A tailgate gas strut needs its pressure vessel, 177 mm long, for 200,000 struts a year; it holds 84 bar at 80 °C, outdoors. Measured from the rear end, where a plug with a 15.8 mm spigot is welded on, the tube must stop a 15.4 mm piston washer with its front face at 153.8 mm (700 N) and hold back a loose 15.4 mm washer whose rear face is at 157 mm. It must also clamp a rod guide from 164 to 176 mm (neck 14 mm across and 5.5 mm long, then a 15.8 mm head, chamfered over its last 1 mm from 15.4 to 13.4 mm) against 1.27 kN outward, suit a seal made for a 16 mm bore, pass an 8 mm rod, and give a push-on cap for an 18 mm outside, with a 17.35 mm inner rib at 156 mm, something to catch on.

The seal and the cap set a 16 mm bore and an 18 mm outside, so cold-drawn 18 × 1 tube fits as it comes. In S355 the hoop stress is 8.4 × 17 / 2 = 71 MPa, and the steel welds and rolls well.

A 1 mm wall has no depth to spare for ring grooves, so I roll the wall inward once everything is inside. One bead, centred at 155.4 mm, narrows the bore to 14 mm. The piston washer meets one flank and the loose washer the other, each 1.6 mm from its centre. Outside, the same bead is a 1 mm deep groove for the cap's rib. A second bead at 167.7 mm grips the guide's neck behind its head.

The mouth is rolled in to 12 mm over the guide's end, with a 1 mm inside radius. This lip is the weakest section: 1.27 kN on a 1.65 mm lever bends it to about 250 MPa, so it needs a proof test.

The part in OpenSCAD (millimetres):

```openscad
// Pressure tube. As closed: one bead stops retainer and piston, the other clamps the guide against the lip.

$fn = 96;

TUBE_D = 18;
TUBE_L = 177;
WALL = 1;
LIP_D = 12; // mouth, rolled in over the guide
LIP_R = 1;
// rolled in twice: behind the seal pack, and onto the guide's neck
BEAD_R = 1.2;
BEAD_DEPTH = 1;
BEAD_BLEND = 0.6;
BORE = TUBE_D - 2 * WALL;
COLLAR_L = 1.5;
FLANGE_L = 2.5; // to the weld, which lies flush under the paint
WASHER_T = 1.5;
WASHER_D = 15.4; // the two that meet the bead; smaller than the piston, so that no sheared edge rubs the bore
GUIDE_D = BORE - 0.2;
GUIDE_L = 12;
NECK_L = 5.5;
SEAL_ROOM = 0.5; // between the seal's lips and the retainer
SEAL_L = 5;
TUBE_AT = COLLAR_L + FLANGE_L;
GUIDE_AT = TUBE_AT + TUBE_L - WALL - GUIDE_L;
RETAINER_AT = GUIDE_AT - SEAL_L - SEAL_ROOM - WASHER_T;
BEAD_CENTRE = TUBE_D / 2 - BEAD_DEPTH + BEAD_R;

// where a rim meets a bead
function seat(d) = round(10 * sqrt(pow(BEAD_R + WALL, 2) - pow(BEAD_CENTRE - d / 2, 2))) / 10;
BEAD_SEAT = seat(WASHER_D);
CRIMP_SEAT = seat(GUIDE_D);
BEAD_AT = RETAINER_AT - BEAD_SEAT;
CRIMP_AT = GUIDE_AT + NECK_L - CRIMP_SEAT;

beads = [for (at = [BEAD_AT, CRIMP_AT]) at - TUBE_AT];

// the blend's centre, seen from the bead's, and the angle where the blend runs into the groove
blend_x = BEAD_CENTRE - (TUBE_D / 2 - BEAD_BLEND);
blend_z = sqrt(pow(BEAD_R + BEAD_BLEND, 2) - pow(blend_x, 2));
groove_a = atan2(blend_z, blend_x);

// half the length of a bead on the bore, and half its angle
inner_z = sqrt(pow(BEAD_R + WALL, 2) - pow(BEAD_CENTRE - BORE / 2, 2));
inner_a = atan2(inner_z, BEAD_CENTRE - BORE / 2);

// points of an arc, without its first
function arc(centre, r, from, to) =
    let (n = ceil(abs(to - from) / 360 * $fn))
    [for (i = [1:n])
        let (a = from + (to - from) * i / n)
        centre + r * [cos(a), sin(a)]];

// outside, upwards
function outer_bead(z) = concat(
    [[TUBE_D / 2, z - blend_z]],
    arc([BEAD_CENTRE - blend_x, z - blend_z], BEAD_BLEND, 0, groove_a),
    arc([BEAD_CENTRE, z], BEAD_R, 180 + groove_a, 180 - groove_a),
    arc([BEAD_CENTRE - blend_x, z + blend_z], BEAD_BLEND, -groove_a, 0)
);

// bore, downwards
function inner_bead(z) = concat(
    [[BORE / 2, z + inner_z]],
    arc([BEAD_CENTRE, z], BEAD_R + WALL, 180 - inner_a, 180 + inner_a)
);

// the seal's lead-in is left off the lip
lip_centre = [BORE / 2 - LIP_R, TUBE_L - WALL - LIP_R];
lip = concat(
    [[TUBE_D / 2, TUBE_L - LIP_R - WALL]],
    arc(lip_centre, LIP_R + WALL, 0, 90),
    [
        [LIP_D / 2, TUBE_L],
        [LIP_D / 2, TUBE_L - WALL],
        [BORE / 2 - LIP_R, TUBE_L - WALL]
    ],
    arc(lip_centre, LIP_R, 90, 0)
);

module wall() {
    polygon(concat(
        [[BORE / 2, 0], [TUBE_D / 2, 0]],
        [for (z = beads) each outer_bead(z)],
        lip,
        [for (i = [len(beads) - 1:-1:0]) each inner_bead(beads[i])]
    ));
}

module tube() {
    rotate_extrude() wall();
}

tube();
```
